A sprung ball in the edge of a cabinet door must snap into something on the leg beside it, and this part is that something. The door belongs to a tea cart and is hinged along its bottom edge.

- The ball is 8 mm across, stands 3.5 mm proud of the door's edge and is pushed out with 15 N.
- The gap between door and leg is 2 mm.
- With the door on its stop, the ball's centre is 13 mm inside the leg's outer face. It arrives from outside, moving square to that face.
- The leg is 30 mm square, of wood, with 2 mm rounded edges. It may be recessed.
- The ball must not wear the wood. The door must close with a light push and be held against its stop without rattling.
- 240 a year, with a look to match brass hinges.

The ball reaches 1.5 mm past the leg's face, so a plate let in flush can catch it. I use 2 mm brass: laser-cut, countersunk, ground and tumbled. The body is 32 × 12 mm with round ends, which suit a routed recess, and takes two 3 mm screws 20 mm apart.

The 7 mm hole lies 13.8 mm from the leg's outer face, 0.8 mm further in than the ball. The ball therefore bears on the hole's outer edge and keeps drawing the door against its stop.

A lip 12 mm wide runs from the hole to the leg's corner. There it is ground down at 15° to an edge 0.3 mm thick, 1.7 mm below the leg's face. The ball passes over that edge and touches only brass. Pushing it in takes 15 N × tan 15° = 4 N, plus friction. The slope ends about 4 mm before the hole, so the hole keeps its full rim.

The model, in CadQuery:

```python
"""Strike. The origin is the hole's centre, on the leg's face towards the door; +Y runs to the leg's outer face, +Z towards the door.
LEG_Y, FLOOR_Y, HINGE_Y and STRIKE_Y are measured from the middle of the cart."""

import math
import cadquery as cq

BOARD = 15  # mahogany-faced plywood
LEG = 30
LEG_Y = 185
FLOOR_Y = 177
FLAP_GAP = 1
HINGE_T = 2
HINGE_Y = FLOOR_Y + FLAP_GAP / 2
STRIKE_L, STRIKE_W, STRIKE_HOLE, STRIKE_SCREWS = 32, 12, 7, (-10, 10)  # let in flush
STRIKE_DRAW = 0.8  # set in, so that the ball draws the flap against its stop
STRIKE_Y = HINGE_Y + HINGE_T + BOARD / 2 - STRIKE_DRAW
STRIKE_LIP, STRIKE_RAMP, STRIKE_LAND = LEG_Y + LEG / 2 - STRIKE_Y, 15, 0.3  # slopes to the leg's corner: the ball meets only brass
SHEET = 2
HINGE_SCREW = (3, 12)

ramp_drop = SHEET - STRIKE_LAND
ramp_run = ramp_drop / math.tan(math.radians(STRIKE_RAMP))

lip = (
    cq.Workplane("XY")
    .center(0, STRIKE_LIP / 2)
    .rect(STRIKE_W, STRIKE_LIP)
    .extrude(-SHEET)
)
ramp = (
    cq.Workplane("YZ")
    .polyline([(STRIKE_LIP - ramp_run, 0), (STRIKE_LIP, -ramp_drop), (STRIKE_LIP, 0)])
    .close()
    .extrude(STRIKE_W, both=True)
)

result = (
    cq.Workplane("XY")
    .slot2D(STRIKE_L, STRIKE_W)
    .extrude(-SHEET)
    .union(lip)
    .cut(ramp)
    .pushPoints([(0, 0)])
    .hole(STRIKE_HOLE)
    .pushPoints([(u, 0) for u in STRIKE_SCREWS])
    .cskHole(HINGE_SCREW[0] + 0.4, 2 * HINGE_SCREW[0], 90)
)
```
